Behind a cast cover on the robot's elbow lie the cable couplers, which must stay free of grinding dust. Design the seal between cover and housing.

Positions are from the elbow axis, x forward and z up. The cover's rim runs from x 95 to 220 and z 54 to 239, with corners of 34 mm radius below and 13 mm above. The opening runs from x 111 to 204 and z 70 to 223, with corners of 26 and 12 mm. The milled seat reaches 5 mm beyond the rim. Six M4 screws stand at (105, 229), (210, 229), (104, 140), (211, 140), (115, 67) and (200, 67). Each has a steel spacer, 8 mm across, that sets a gap of 1 mm. The cover is opened for service. 300 a year.

A cast rim held by six screws over nearly 190 mm needs a soft seal that follows it. Closed-cell foam, 1.5 mm thick, is squeezed to the 1 mm that the spacers allow.

The window is the housing's opening. The outer edge lies 4 mm outside the cover's rim, still on the milled seat with 1 mm to spare. The band is then 20 mm wide on all four sides, which makes a large, limp piece easier to lay without stretching.

Six 8 mm holes fit round the spacers and keep them in place during assembly. The two at mid-height come closest to the window, with 3 mm of foam between. Laser cutting from sheet handles this outline without a die.

The part in CadQuery (millimetres):

```python
"""Side cover gasket, drawn flat: x and y here are the brief's x and z, and z = 0 is the face on the housing's seat."""

import math
import cadquery as cq


def polar(radius, angle, centre=(0, 0)):
    return centre[0] + radius * math.cos(math.radians(angle)), centre[1] + radius * math.sin(math.radians(angle))


def arcs_of(corners):
    """Start, middle and end of each corner's arc. Corners are (x, y, radius) of their centres, anticlockwise."""
    normals = [math.degrees(math.atan2(b[1] - a[1], b[0] - a[0]) - math.acos((a[2] - b[2]) / math.dist(a[:2], b[:2])))
               for a, b in zip(corners, [*corners[1:], corners[0]])]
    arcs = []
    for k, (x, y, radius) in enumerate(corners):
        start = normals[k - 1]
        sweep = (normals[k] - start) % 360
        arcs.append([polar(radius, start + share * sweep, (x, y)) for share in (0, 0.5, 1)])
    return arcs


def outline(corners):
    """A closed wire of arcs joined by their tangents."""
    first, *others = arcs_of(corners)
    wire = cq.Workplane("XY").moveTo(*first[0]).threePointArc(*first[1:])
    for start, middle, end in others:
        wire = wire.lineTo(*start).threePointArc(middle, end)
    return wire.close()


GASKET, GASKET_FREE = 1, 1.5  # foam; steel spacers round the screws set the squeeze
SIDE_COVER = [(129, 88, 34), (186, 88, 34), (207, 226, 13), (108, 226, 13)]
SIDE_WINDOW = [(137, 96, 26), (178, 96, 26), (192, 211, 12), (123, 211, 12)]
SIDE_COVER_TAPS = [(105, 229), (210, 229), (104, 140), (211, 140), (115, 67), (200, 67)]
COVER_SPACER = (4.1, 8, GASKET)

thickness = GASKET_FREE

blank = outline([(x, y, r + 4) for x, y, r in SIDE_COVER]).extrude(thickness)
window = outline(SIDE_WINDOW).extrude(thickness)
spacer_holes = cq.Workplane("XY").pushPoints(SIDE_COVER_TAPS).circle(COVER_SPACER[1] / 2).extrude(thickness)

result = blank.cut(window).cut(spacer_holes)
```
